- Brings test medium to 37 °C just before it enters a dissolution cell.
- Origin: the tube's end in the cell's port, on the deck above a water bath; z is up and y to the rear.
- Port fitting: takes 3 mm tube, pointing straight down.
- Other end: a 3 mm compression union that takes the tube from below; the tube ends in it at x 27.5, y −70, z −62.
- Water always stands above z −52; the tank floor is at z −148. Hoses cross down to z −57.
- The next channel's port is at x 100.
- Flow 2 to 32 mL/min, pressure up to 4 bar, medium up to 0.1 mol/L hydrochloric acid, rinsed after use.
- 280 a year.

Heat has to cross the wall within seconds, so I want a long, thin metal tube without joints. One length of 316 tube, 3 mm outside with 0.5 mm wall, is wound on a mandrel. Plastic would resist acid better but conducts far less; the rinse after each run is the price of steel.

Five and a half turns of 35 mm radius, with legs of 100 and 38 mm, make 1.35 m. The 2 mm bore holds 4.2 mL, so medium stays in it for 8 s at 32 mL/min. Whether that is enough at full flow is to be tested.

The half turn brings the second end up on the far side, where the union waits. A 5 mm pitch leaves 2 mm between turns for water. The top turn lies 63 mm below the port, always submerged, and the lowest clears the floor by 12 mm.

The part in build123d (millimetres):

```python
"""Warming coil."""

from functools import cache
from build123d import *

COIL_TUBE, COIL_WALL, COIL_R, COIL_TURNS, COIL_PITCH, COIL_LEGS = 3, 0.5, 35, 5.5, 5, (100, 38)


@cache
def make_warming_coil():
    """It hangs from its port at the origin, and winds along +x."""
    down, up = COIL_LEGS
    axis = Plane((0, -COIL_R, -down), x_dir=(0, 1, 0), z_dir=(1, 0, 0))
    turns = axis * Edge.make_helix(COIL_PITCH, COIL_PITCH * COIL_TURNS, COIL_R, lefthand=True)
    with BuildPart() as coil:
        with BuildSketch(Plane.XY.offset(-down)):
            Circle(COIL_TUBE / 2)
            Circle(COIL_TUBE / 2 - COIL_WALL, mode=Mode.SUBTRACT)
        sweep(path=turns, is_frenet=True)
        for end, long in zip(coil.faces().filter_by(GeomType.PLANE).sort_by(Axis.X), (down, up)):
            extrude(end, long, dir=(0, 0, 1))
    return coil.part


result = make_warming_coil()
```
